- Covers a hand hole in the side of a robot's rotating body, through which fitters reach the cables. It comes off only for service.
- Hole, at the face that the cover lies on: 112 mm wide and 84 mm high. Its top edge lies 12 mm above the centre of the screw pattern, its lower edge 72 mm below.
- Screws: four M8 threads on 140 mm across × 170 mm high.
- The raised pad round them reaches at least 85 mm to each side of that centre, and 100 mm up and down.
- Keeps out spatter and dust; no pressure or grease behind it. Someone may lean on it.
- Number: 1,500 a year.

Nothing here needs more than a flat plate. S235 sheet, laser-cut and tumbled, then painted, costs least and stands spatter that would melt a plastic lid.

The outline is 168 × 198 mm with 10 mm corners. It keeps 14 mm of plate outside each screw's centre and stays within the pad, so no edge stands out. One plain rectangle covers the off-centre hole, and it can be fitted either way up.

At 3 mm it weighs 0.8 kg, light enough to hold in one hand while the first screw goes in, yet stiff over a hole only 112 mm wide. The 9 mm holes let M8 screws find their threads easily. There is no gasket, since only dust and spatter have to be kept out.

The part in CadQuery (millimetres):

```python
"""Hatch."""

import cadquery as cq

CLEAR = {5: 5.5, 6: 6.6, 8: 9, 10: 11, 12: 13.5, 16: 17.5, 20: 22}

THICKNESS = 3
LENGTH, WIDTH, CORNER = 168, 198, 10

result = (
    cq.Workplane("XY")
    .rect(LENGTH, WIDTH)
    .extrude(THICKNESS)
    .edges("|Z")
    .fillet(CORNER)
    .cut(
        cq.Workplane("XY")
        .rarray(140, 170, 2, 2)
        .circle(CLEAR[8] / 2)
        .extrude(THICKNESS)
    )
)
```
